Please design the vessel of a 1.5 mL laboratory centrifuge tube, 20 million a year. Datum: centre of the mouth's rim; depths run down.

- **Closure:** a springy plug reaches 3.3 mm deep. Its end bead is 9.15 mm across, crest 2.9 deep, upper flank 25° to the axis; the neck above is 8.75. It must seal and latch. Its skirt lands on the rim at 11 to 12 mm diameter.
- **Strap:** runs unjoined into the closure's half, 4 wide, 0.35 thick. The meeting line is 11.2 from the axis when flat, outer face 1.4 deep; shut, 10.4 out and 0.25 above the rim.
- **Ware:** hangs in 11.0 to 11.6 mm holes; wells 17 to 18° included; length 39 to 40.6.

It holds 1.5 mL below the plug, marked at 0.1, 0.5, 1.0 and 1.5 mL, with a writing area. Full, 2.6 g spins at 15,000 g. Range: −80 to 121 °C.

The strap runs into the closure without a joint, so both must come from one shot. Polypropylene bears 121 °C and folds at 0.35 mm, which settles the injection moulding.

Outside, a 10.8 mm barrel enters the 11.0 mm hole, and a 12.9 mm collar hangs on the 11.6. The cone is 17.7° included. Walls of about 0.85 mm in the barrel and 0.8 in the cone leave 1.55 mL under the plug; 1.0 mm all round would leave only 1.42.

The bore is 9.0 mm, which squeezes the bead by 0.15. Above it a 25° shoulder closes to an 8.8 mm throat, the latch. It stretches 2.3% coming off the core. The rim flares to 10.2 mm to catch the plug as it swings in.

Dashes and writing panel stand 0.1 and 0.05 mm proud, shallow enough for an unsplit cavity. The spin load is 380 N. The collar's 0.2 mm root radius can't carry that alone, so the rotor pocket must support the wall or cone.

The part in CadQuery (millimetres):

```python
"""Tube. The vessel, its tip at the origin; flat: with the strap as moulded."""

import math
import cadquery as cq

RIM_Z = 39.5
BARREL_D = 10.8
SHOULDER_D, SHOULDER_Z, SHOULDER_R = 10.4, 20, 10
STEP_D, STEP_Z, STEP_W = 5.3, 3.6, 0.1
TIP_R, TIP_DRAFT = 2, 5
COLLAR_D, COLLAR_H = 13, 1.4
EDGE_R, LIP_R, EDGE_DRAFT = 0.3, 0.4, 6
NECK_Z = RIM_Z - COLLAR_H
NECK_R = 0.2  # the collar's root, as large as a rotor's hole leaves room for
BORE_D, BORE_DRAFT = 9, 0.5
CONE_WALL, FLOOR, CUP_R = 0.8, 1, 1.4
LEAD_W, LEAD_H, LEAD_R = 0.7, 1.3, 4.5  # wide enough to catch the plug as it swings in
THROAT_D, CATCH = 8.8, 25  # the mouth is narrower than the bore; the bead snaps under the shoulder between them
SEAT_DEPTH = 2.9
FRONT = -90
PANEL_Z, PANEL_W = 20.3, 9.2
FROST = 0.05  # the panel's grain is etched into the steel and stands proud; drawn smooth
RELIEF, RAMP = 0.1, 0.5  # a dash's height over the bare wall, and its run-out
MARKS = {0.1: (8.7, 1.5), 0.5: (19.1, 3), 1.0: (27.3, 3), 1.5: (35.3, 3)}  # mL: its level in the bore, and the dash's length
SIDE_MARK_TURN, SIDE_MARK_L = 52, 1  # the 0.1 mL level has a second dash, on the side away from the strap
HAIRLINE, HAIRLINE_H = 0.02, 0.3  # the 0.5 mL level runs on round the cone as a faint ridge
CAP_H = 1.9
BEAD_R = 0.4
STRAP_W = 4
ROOT, LEG, WEB = 1, 0.6, 0.35
LOOP_X, LOOP_R = 9.1, 1.5
FOLD_H = (COLLAR_H + CAP_H) / 2
HALF_FLAT = LOOP_X + math.pi / 2 * (LOOP_R - WEB / 2)  # from the axis to mid-web, unfolded


def tan(degrees):
    return math.tan(math.radians(degrees))


def turned(points, fillets):
    """A half section revolved about the axis, its corners rounded as listed: (corner, radius)."""
    half = cq.Sketch().polygon([*points, points[0]])
    for corner, r in fillets:
        half = half.reset().vertices(cq.selectors.NearestToPointSelector((*corner, 0))).fillet(r)
    return cq.Workplane("XZ").placeSketch(half.reset()).revolve()


def radius(z):
    """The outside's radius on the cone or the barrel."""
    end_d, end_z = (STEP_D, STEP_Z) if z < SHOULDER_Z else (BARREL_D, NECK_Z)
    return (SHOULDER_D + (end_d - SHOULDER_D) * (z - SHOULDER_Z) / (end_z - SHOULDER_Z)) / 2


def mark(z, length, middle=FRONT):
    """A dash of the scale, engraved in the steel, so it stands proud. Its crest is the level; above that it is a ramp, so that it draws."""
    span = math.degrees(length / radius(z))
    section = [(-RELIEF, z - 2 * RELIEF), (RELIEF, z), (-RELIEF, z + 2 * RAMP)]
    return (
        cq.Workplane("XZ")
        .polyline([(radius(level) + proud, level) for proud, level in section])
        .close()
        .revolve(span)
        .rotate((0, 0, 0), (0, 0, 1), middle - span / 2)
    )


def hairline(z):
    """A soft ridge round the cone, flatter than the cone's own slope, so it is no undercut."""
    section = [(-HAIRLINE, z - HAIRLINE_H), (HAIRLINE, z), (-HAIRLINE, z + HAIRLINE_H), (-RELIEF, z)]
    return (
        cq.Workplane("XZ")
        .polyline([(radius(level) + proud, level) for proud, level in section])
        .close()
        .revolve()
    )


def panel():
    """The writing patch on the front, bevelled below and at its sides. It runs up to the collar, so it is no undercut."""
    return (
        cq.Workplane("XZ")
        .polyline([
            (radius(PANEL_Z) - FROST, PANEL_Z - FROST),
            (radius(PANEL_Z) + FROST, PANEL_Z + FROST),
            (BARREL_D / 2 + FROST, NECK_Z),
            (BARREL_D / 2 - FROST, NECK_Z),
        ])
        .close()
        .revolve(180, (0, 0, 0), (0, -1, 0))
        .intersect(cq.Workplane("XY").box(PANEL_W, COLLAR_D, 2 * RIM_Z))
    )


def bore():
    """The room for the sample, under the lead-in, the throat and the shoulder that holds the bead down."""
    seat_z = RIM_Z - SEAT_DEPTH + BEAD_R * tan(CATCH / 2)
    throat_z = seat_z + (BORE_D - THROAT_D) / 2 / tan(CATCH)
    mouth = THROAT_D / 2 + (RIM_Z - LEAD_H - throat_z) * tan(BORE_DRAFT)
    slope = (SHOULDER_D - STEP_D) / 2 / (SHOULDER_Z - STEP_Z)
    knee = BORE_D / 2 - (seat_z - SHOULDER_Z) * tan(BORE_DRAFT)
    knee_z = SHOULDER_Z - (SHOULDER_D / 2 - CONE_WALL - knee) / slope
    cup = knee - (knee_z - FLOOR) * slope
    return turned(
        [(0, FLOOR), (cup, FLOOR), (knee, knee_z), (BORE_D / 2, seat_z), (THROAT_D / 2, throat_z),
         (mouth, RIM_Z - LEAD_H), (THROAT_D / 2 + LEAD_W, RIM_Z), (0, RIM_Z)],
        [((cup, FLOOR), CUP_R),
         ((knee, knee_z), SHOULDER_R),
         ((BORE_D / 2, seat_z), EDGE_R),
         ((THROAT_D / 2, throat_z), EDGE_R),
         ((mouth, RIM_Z - LEAD_H), LEAD_R)],
    )


def half_strap(flat):
    """One leg and half of the web, toward -x, its outer face starting on z = 0."""
    start, lean = COLLAR_D / 2 - 2 * LIP_R, 0 if flat else FOLD_H - LOOP_R
    strap = cq.Workplane("XZ")
    if flat:
        run, rise = HALF_FLAT - LOOP_X, LEG - WEB
        web_end, bend_r = (-HALF_FLAT, WEB), (run**2 + rise**2) / (2 * rise)
        strap = strap.moveTo(-HALF_FLAT, 0).lineTo(-LOOP_X, lean)
    else:
        run, rise = LOOP_R - WEB, LOOP_R - LEG
        web_end, bend_r = (-LOOP_X - LOOP_R + WEB, FOLD_H), (run**2 + rise**2) / (2 * run)
        strap = strap.moveTo(-LOOP_X - LOOP_R, FOLD_H).radiusArc((-LOOP_X, lean), -LOOP_R)
    return (
        strap.lineTo(-COLLAR_D / 2, 0)
        .lineTo(-start, 0)
        .lineTo(-start, ROOT)
        .lineTo(-LOOP_X, lean + LEG)
        .radiusArc(web_end, bend_r)
        .close()
        .extrude(STRAP_W / 2, both=True)
    )


flat = False

tip = STEP_D / 2 - STEP_W
tip_end = tip - STEP_Z * tan(TIP_DRAFT)
rim = COLLAR_D / 2 - COLLAR_H * tan(EDGE_DRAFT)
tube = turned(
    [(0, 0), (tip_end, 0), (tip, STEP_Z), (STEP_D / 2, STEP_Z),
     (SHOULDER_D / 2, SHOULDER_Z), (BARREL_D / 2, NECK_Z), (COLLAR_D / 2, NECK_Z),
     (rim, RIM_Z), (0, RIM_Z)],
    [((tip_end, 0), TIP_R),
     ((SHOULDER_D / 2, SHOULDER_Z), SHOULDER_R),
     ((BARREL_D / 2, NECK_Z), NECK_R),
     ((COLLAR_D / 2, NECK_Z), EDGE_R),
     ((rim, RIM_Z), LIP_R)],
)
tube = tube.union(panel())
for z, length in MARKS.values():
    tube = tube.union(mark(z, length))
tube = (
    tube.union(mark(MARKS[0.1][0], SIDE_MARK_L, FRONT + SIDE_MARK_TURN))
    .union(hairline(MARKS[0.5][0]))
    .union(half_strap(flat).translate((0, 0, NECK_Z)))
    .cut(bore())
)

result = tube
```
